- Fixes a collar to its tube, keeps the next tube inside from turning, and ends that tube's stroke.
- Datum: the outer face of the collar's own tube, measured inward along the screw.
- Outward: an M4 thread in the plastic collar, 6.7 mm long in the smallest case. Nothing may stand out of it.
- Inward: a 2.5 mm hole in the 0.8 mm wall, a gap of 1.2 or 1.4 mm, then a 2.5 mm slot in the next tube's 0.8 mm wall.
- Another sliding part passes 1 mm inside that second wall.
- At the end of the stroke the slot's end pushes sideways with up to 100 N.
- It is taken out with a screwdriver for service. 36 a year, one kind for all places.

A headless screw with a plain dog does all three jobs. I saw the driver's slot into the bar's end first, then turn thread and dog.

The threaded body is 6 mm long and stays below the collar's surface. Its shoulder seats on the tube, which sets the depth of the dog without measuring.

The dog is 2.4 mm across, 0.1 mm under hole and slot. Its length has to suit both gaps: the larger needs 0.8 + 1.4 + 0.8 = 3.0 mm, so I make it 3.2 mm. At the smaller gap it then stands 0.4 mm inside, still clear of the part that passes.

As a stop it is loaded 2.6 mm from its root: 100 × 2.6/1.36 = 190 MPa, if the tube's wall gives no help. Type 303 yields at roughly 240 MPa. That is a thin margin, so how the dog stands up to repeated stops is to be tested.

The model, in FreeCAD:

```python
"""Key screw."""

import FreeCAD as App
import Part
from FreeCAD import Vector

SMALL_BREAK = 0.3
KEY_D = 2.5
KEY_PLAY = 0.1
KEY_DOG = 3.2
KEY_THREAD = 4
KEY_SCREW_L = 6
KEY_DRIVE = (0.6, 1.4)


def rims(part, d, *heights):
    """The circular edges of that diameter at those heights."""
    return [e for e in part.Edges if isinstance(e.Curve, Part.Circle) and abs(2 * e.Curve.Radius - d) < 1e-3 and any(abs(e.Curve.Center.z - z) < 1e-3 for z in heights)]


def make_key_screw():
    """Its shoulder, z = 0, seats on the collar's own tube, and z points outward. The dog passes that wall, and runs in the slot of the next tube."""
    thread = Part.makeCylinder(KEY_THREAD / 2, KEY_SCREW_L)
    dog = Part.makeCylinder((KEY_D - KEY_PLAY) / 2, KEY_DOG, Vector(0, 0, -KEY_DOG))
    screw = thread.fuse(dog).removeSplitter()
    screw = screw.makeChamfer(SMALL_BREAK, rims(screw, KEY_THREAD, 0) + rims(screw, KEY_D - KEY_PLAY, -KEY_DOG))
    width, depth = KEY_DRIVE
    drive = Part.makeBox(2 * KEY_THREAD, width, depth, Vector(-KEY_THREAD, -width / 2, KEY_SCREW_L - depth))
    return screw.cut(drive)


result = make_key_screw()
Part.show(result)
```
